Inside a robot joint, this part links the gear's flexible cup to the output. Heights start at the lower face of the output bearing's inner ring.

- Inner ring: bore 80 mm, height 16 mm, bore edges chamfered 0.5 mm. It must be clamped between this part and an output flange below, whose pilot reaches 2 mm up the bore.
- Eight M8 screws come up from that flange on Ø62 mm and end at 15.2 mm. Each is tightened to 25 kN.
- Gear cup: boss Ø52 mm, bore 26 mm, seated at 23.3 mm and held by eight M8 screws on Ø40 mm. Outside the boss its thin floor flexes.
- A tube with a Ø12.02 mm foot stands on the axis from 5 mm up. It must run true, as it carries an encoder disc; wires pass its 10 mm bore.
- Room round the part above the ring: Ø101 mm.
- Peak torque 390 Nm; 1000 a year.

The hard case is the clamping. Eight screws pull with 200 kN, and all of it passes through the lip that presses on the bearing ring. The lip stands out 5 mm and is 7 mm thick. With the force 2.75 mm from its root, it bends at 6 x 796 x 2.75 / 7² = 268 MPa. That is almost the yield of 6061-T6, so the hub is turned from 7075-T6, which yields at about 500.

The hub starts 0.1 mm above the flange's pilot. The two never touch, and the screws clamp the ring alone.

A pilot of Ø25.94 mm centres the gear cup. Outside the boss the face drops 0.3 mm, so the flexing floor doesn't rub. The two circles of M8 threads are turned 22.5° to each other, which leaves metal between them.

The tube is pressed into a 12 mm socket 21.3 mm long, and that length keeps it true.

The model, in build123d:

```python
"""Large output hub. Carries the flexspline and the cable tube. Its lip clamps the output bearing's inner ring, and bears the flange screws' whole preload. The lower face of that ring lies at z = -72.2."""

from types import SimpleNamespace as Sizes
from build123d import *

UPPER_OFFSET = 176
WALL = 3.5
BAND_THICK = 1.5
CLAMP_GAP = 0.1  # seats stop short, so that the screws clamp the output bearing's rings
SLIP = 0.03  # clearance on the radius at pilots
ROTOR_BEARING = Sizes(bore=20, od=32, width=7)  # 6804
WAVE_SPRING = Sizes(od=31.5, bore=25, thick=0.8, fitted=1.2, free=2.5, waves=3, presses=0.15)  # preloads both rotor bearings with 210 N
CABLE_TUBE = Sizes(od=12, bore=10, play=0.04, tight=0.02, lead_in=(0.2, 0.5))
TUBE_BEARING = Sizes(od=14, flange=16, thick=1, play=0.06)  # in the encoder board, where the tube turns at the output's speed
STAR = Sizes(tip=23.5, root=17, teeth=3, width=5, thick=2, height=6.9)  # height: over the rear carrier
FRICTION_RING = Sizes(od=32, thick=1)
CODE_DISC = Sizes(od=30, thick=3.5, track=11.2, chip=1, gap=0.4, screws=(135, 225), screw_z=1.5, screw_length=8)  # the output encoder: two magnetic tracks on a steel hub
CODE_DISC.boss = CODE_DISC.chip + CODE_DISC.gap - TUBE_BEARING.thick
BOARD = 1.6
BOARD_SPACER = 2


def module(**given):
    """One joint size, with the heights of its stack worked out from the output face upward."""
    s = Sizes(**given)
    s.face = -s.out
    s.groove = s.r - BAND_THICK
    s.spigot = s.groove - s.socket_wall
    s.inner = s.r - WALL
    s.bore = s.motor.od / 2  # carries bearing case, front carrier and stator
    s.bearing_z = s.face + s.clamp
    s.shoulder = s.bearing_z + s.bearing.width + s.m + 1
    s.cup_z = s.bearing_z + s.bearing.width + s.hub_collar
    s.spline_z = s.cup_z + s.gear.cup
    s.front_z = s.spline_z + s.gear.width
    s.stack_z = s.front_z + s.front_plate + s.winding_gap + s.motor.ends
    s.stack_top = s.stack_z + s.motor.stack
    s.step = s.bore - s.motor.rim + 0.4
    s.rear_bearing_z = s.stack_top + s.motor.ends - 2.2
    s.rear_z = s.stack_top + s.motor.ends + 2.7
    s.deck = s.rear_bearing_z + ROTOR_BEARING.width + WAVE_SPRING.fitted + 1  # top of the rear carrier
    s.board_top = s.deck + BOARD_SPACER + BOARD
    s.star_z = s.deck + STAR.height
    s.nut_z = s.star_z + STAR.thick + FRICTION_RING.thick + (s.spring.count - 1) * s.spring.thick + s.spring.fitted
    s.plate_z = s.board_top + s.plate_post
    s.disc_z = s.plate_z - BOARD - CODE_DISC.chip - CODE_DISC.gap - CODE_DISC.thick
    s.tube_z, s.hub_top, s.tube_top = s.bearing_z + 5, s.cup_z + 3, s.plate_z + 0.3
    return s


LARGE = module(
    name="Large", r=75, out=80.7, band=13, rim=81, lid_top=88, lid_edge=13, socket_wall=4.5, seam=(12, 5, 12), drive=(280, 390, 120),
    lid_screws={70: 35, 150: 30, 210: 30, 290: 35}, lid_screw_r=60, carrier_r=66, carrier_screw_r=60, post_r=50, board_r=62, lead_r=47, lead_pitch=6.5, plate_post=20,
    m=5, clamp=8.5, clamp_r=65, clamp_screw=35, hub_collar=7.3, hub_lip=5, flange=(31, 8, 30), web=6, front_plate=5, winding_gap=5.5, stack_pin=24,
    spline_screw=("ISO4762", 30, 12), cup_screw=(8, 25), spring=Sizes(count=2, thick=0.8, free=1.85, fitted=1.25, newtons=630),
    bearing=Sizes(bore=80, od=120, width=16, pitch=99, roller=6.1, kn=42.1, grams=(402, 298)), seal=Sizes(bore=95, od=105, width=6),
    gear=Sizes(size=32, od=110, width=14, pcd=100, pd=81.28, cup=23.8, boss=52, bore=26, boss_pcd=40, boss_height=7, rated=178, average=281, peak=433, shock=841, grams=(445, 178, 267)),
    motor=Sizes(od=115, stack=25, ends=6.5, gap_d=87, bore=72, rim=2.8, slots=24, poles=28, torque=(4.5, 12), per_amp=0.2, amps=28, rpm=2100, grams=(560, 350, 380)),
    lead=Sizes(d=4.4, plug=30, notch=(52.5, 219.5), way=((50.5, 218), (56, 218))))
LARGE.branch = UPPER_OFFSET - LARGE.out
CUP_SCREWS = 8
FLIP = Rot(180, 0, 0)


def outline(*corners):
    """A face through corners (u, v); a third number chamfers that corner."""
    points = []
    for before, here, after in zip(corners[-1:] + corners[:-1], corners, corners[1:] + corners[:1]):
        p = Vector(here[:2])
        points += [p + (Vector(q[:2]) - p).normalized() * here[2] for q in (before, after)] if len(here) > 2 else [p]
    face = Face(Wire.make_polygon(points))
    return face if face.normal_at().Z > 0 else Face(Wire.make_polygon(points[::-1]))


def half_section(*corners):
    """The sketch (radius, z) of a turned piece."""
    return Plane.XZ * outline(*corners)


def circle_of(r, z, angles, start=0):
    """Places on a circle, facing +z: at the given angles, or so many evenly spaced."""
    angles = [start + 360 * k / angles for k in range(angles)] if isinstance(angles, int) else angles
    return [Rot(0, 0, a) * Pos(r, 0, z) for a in angles]


def under(places):
    return [p * FLIP for p in places]


def hole_form(*steps):
    """A hole that goes down from z = 0 through steps (diameter, depth)."""
    end = [(0, -steps[-1][1])] if steps[-1][0] else []
    return Solid.revolve(half_section((0, -steps[0][1]), *[(d / 2, -z) for d, z in steps], *end), 360, Axis.Z)


def plain(d, depth):
    return hole_form((d, 0), (d, depth))


def holes(form, places):
    with Locations(*places):
        add(form, mode=Mode.SUBTRACT)


def flange_screws(s, z):
    return under(circle_of(s.flange[0], z, CUP_SCREWS, 22.5))


s = LARGE

journal, low, collar = s.bearing.bore / 2 - 0.005, s.bearing_z + 2 + CLAMP_GAP, s.bearing_z + s.bearing.width
rim, back, pilot, socket = s.bearing.bore / 2 + s.hub_lip, s.cup_z - 0.3, s.gear.bore / 2 - SLIP, CABLE_TUBE.od / 2
with BuildPart() as hub:
    revolve(half_section((CABLE_TUBE.bore / 2, low, 1), (journal, low, 0.5), (journal, collar, 0.4), (rim, collar), (rim, back), (s.gear.boss / 2, back), (s.gear.boss / 2, s.cup_z),
                         (pilot, s.cup_z), (pilot, s.hub_top, 0.4), (socket, s.hub_top, 0.3), (socket, s.tube_z), (CABLE_TUBE.bore / 2, s.tube_z)), Axis.Z)
    holes(plain(s.flange[1], s.cup_z - low), flange_screws(s, low))
    holes(plain(s.cup_screw[0], s.cup_z - low), circle_of(s.gear.boss_pcd / 2, s.cup_z, CUP_SCREWS))

result = hub.part
```
